Three leads leave a drone's sealed controller housing through one 14 mm round hole, and we need the plug that keeps water out around them.

Take the hole's centre as datum. Two power leads, 4.2 mm in diameter, pass at 2.7 mm to either side and 1.3 mm below it. A 2.4 mm signal lead passes 3.6 mm above it. The wall is flat outside and curved inside, so its thickness varies from 2.8 to 3.7 mm round the hole. The hole lies 56 mm down a bore that narrows to 28 mm.

The plug goes in last, from outside, after sliding along the leads. A dealer has to pull it out the same way before opening the housing. Pull on the leads is taken elsewhere. Expect hosing, spray chemicals and a warm housing; the target is IP67. Yearly need: 20,000.

The plug must seal a hole and three leads at once, yet come out again undamaged. Silicone suits this: it stays soft when warm, and its bead gives way both in the hole and when it leaves the mould.

The body is 14.7 mm across for the 14 mm hole. That 0.35 mm of squeeze all round seals the wall and also closes the three ways onto the leads, so they are moulded at the leads' own diameters. A 16 mm head stops the plug on the flat outer face. Behind the wall a 15.5 mm bead snaps out; it starts 3.8 mm in, just past the thickest part of the curved wall, and tapers so that it enters easily.

The hole is too deep for fingers, so a nose 13 mm across stands 5 mm proud of the head for long pliers.

The part in build123d (millimetres):

```python
"""Harness grommet. The origin is the hole's centre on the wall's flat outer face; +Z points out of the housing, up is -X and across is Y."""

from build123d import *

HARNESS_HOLE_D = 14
POWER_D = 4.2
SIGNAL_D = 2.4
HARNESS_WAYS = [(-2.7, -1.3, POWER_D), (2.7, -1.3, POWER_D), (0, 3.6, SIGNAL_D)]      # across, up and diameter in the grommet
GROMMET_LIP, GROMMET_HEAD, GROMMET_BEAD, GROMMET_SQUEEZE = 1, 1.2, 0.4, 0.35
HARNESS_WALL, GROMMET_NOSE_D, GROMMET_NOSE = 3.8, 13, 5      # pliers draw the grommet by its nose
LOW = (Align.CENTER, Align.CENTER, Align.MIN)


def level(z):
    return Plane.XY.offset(z)


d = HARNESS_HOLE_D
length = 0
wall = HARNESS_WALL
ways = [(-up, across, d) for across, up, d in HARNESS_WAYS]
nose = True

shape = lambda grow: SlotCenterToCenter(length, d + 2 * grow, rotation=90) if length else Circle(d / 2 + grow)
with BuildPart() as plug:
    for grow, z, height, taper in ((GROMMET_LIP, 0, GROMMET_HEAD, 0), (GROMMET_SQUEEZE, 0, -wall, 0), (GROMMET_BEAD + GROMMET_SQUEEZE, -wall, -GROMMET_HEAD, 30)):
        with BuildSketch(level(z)):
            shape(grow)
        extrude(amount=height, taper=taper)
    if nose:
        Cylinder(GROMMET_NOSE_D / 2, GROMMET_HEAD + GROMMET_NOSE, align=LOW)
    for x, y, lead in ways:
        with Locations((x, y)):
            Hole(lead / 2)

result = plug.part
```
